- Job: hold the inner end of a drone's rotor arm between two flat hub plates.
- Datum: centre of the fitting's inner end; x runs outward along the arm, z up.
- Arm: round tube, 22 mm outside, on the x axis. Its end lies at x = 4. A 3.2 mm hole crosses tube and inner sleeve along y at x = 22, for an M3 x 30 bolt with a 4 mm high nut.
- Plates: faces at z = +13 and -13, each 3 mm thick, with 3.2 mm holes at x = 4 and 40, y = ±14.5. The lower plate also has 4 mm holes at x = 4 and 40, y = 0.
- Cables leave the tube's inner end through an 18 mm bore.
- Worst loads, from a hard landing: 22 N m of bending in the vertical plane, or 11 N m together with 28 N m of twist about the tube.
- Outdoors, in rain. 1,200 a year.

The fitting must turn 22 N m in a thin tube into forces that flat plates can take. Across the 26 mm between the plates that is about 850 N in each, or 212 N for each of four M3 screws. The 28 N m of twist pushes the plates sideways with 270 N a screw.

I mill it from 6061-T6, which holds threads and a bonded socket accurately. The socket is 22.15 mm wide and 40 mm deep, leaving a thin glue gap, with a lead-in at the mouth. A 19 mm way behind it stops the tube and passes the cables.

Eight blind M3 threads, 7.5 mm deep, sit in the corners, where the block is 36 mm wide. Between them it narrows to 25 mm, so the 30 mm cross bolt reaches through with its nut, and mass is saved. Two 3.8 mm pips on the lower face drop into the plate's 4 mm holes and place the arm before any screw goes in.

The part in CadQuery (millimetres):

```python
"""Arm root."""

import cadquery as cq

BOLT_HOLE = 3.2
GLUE_GAP = 0.15
LEAD_IN = 0.5
ARM_D = 22
ROOT_L, ROOT_W, ROOT_H, ROOT_WAIST, ROOT_WAIST_L, ROOT_R = 44, 36, 26, 25, 28, 4.5
SOCKET_DEPTH, ROOT_WAY, ROOT_TAP, ROOT_DRILL = 40, 19, 7.5, 9.5
ROOT_SCREWS = [(x, y) for x in (4, 40) for y in (-14.5, 14.5)]
ROOT_PIPS = [(4, 0), (40, 0)]
PIP_D = 3.8
PIP_H = 2.5
TUBE_START = ROOT_L - SOCKET_DEPTH


def tapped_hole(size, tap_drill, thread, depth):
    """The room of a blind tapped hole that goes down from z = 0."""
    return (
        cq.Workplane("XZ")
        .polyline([(0, 0), (size / 2, 0), (size / 2, -thread), (tap_drill / 2, -thread), (tap_drill / 2, -depth), (0, -depth - 0.3 * tap_drill)])
        .close()
        .revolve(360, (0, 0), (0, 1))
    )


socket = (ARM_D + GLUE_GAP) / 2
waists = (
    cq.Workplane("XY", origin=(ROOT_L / 2, 0, 0))
    .pushPoints([(0, ROOT_WAIST / 2 + 10), (0, -ROOT_WAIST / 2 - 10)])
    .box(ROOT_WAIST_L, 20, ROOT_H)
    .edges("|Z")
    .fillet(ROOT_R)
)
bore = (
    cq.Workplane("XY")
    .polyline([(0, 0), (ROOT_L, 0), (ROOT_L, socket + LEAD_IN), (ROOT_L - LEAD_IN, socket), (TUBE_START, socket),
               (TUBE_START, ROOT_WAY / 2), (0, ROOT_WAY / 2)])
    .close()
    .revolve(360, (0, 0), (1, 0))
)
pips = cq.Workplane("XY", origin=(0, 0, -ROOT_H / 2)).pushPoints(ROOT_PIPS).circle(PIP_D / 2).extrude(-PIP_H)
bolt = cq.Workplane("XZ", origin=(ROOT_L / 2, 0, 0)).circle(BOLT_HOLE / 2).extrude(ROOT_W, both=True)

root = (
    cq.Workplane("XY", origin=(ROOT_L / 2, 0, 0))
    .box(ROOT_L, ROOT_W, ROOT_H)
    .edges("|Z")
    .fillet(3)
    .cut(waists)
    .cut(bore)
    .union(pips)
    .faces("<Z")
    .edges()
    .chamfer(LEAD_IN)
    .cut(bolt)
)

thread = tapped_hole(3, 2.5, ROOT_TAP, ROOT_DRILL)
for x, y in ROOT_SCREWS:
    hole = thread.translate((x, y, ROOT_H / 2))
    root = root.cut(hole).cut(hole.mirror("XY"))

result = root
```
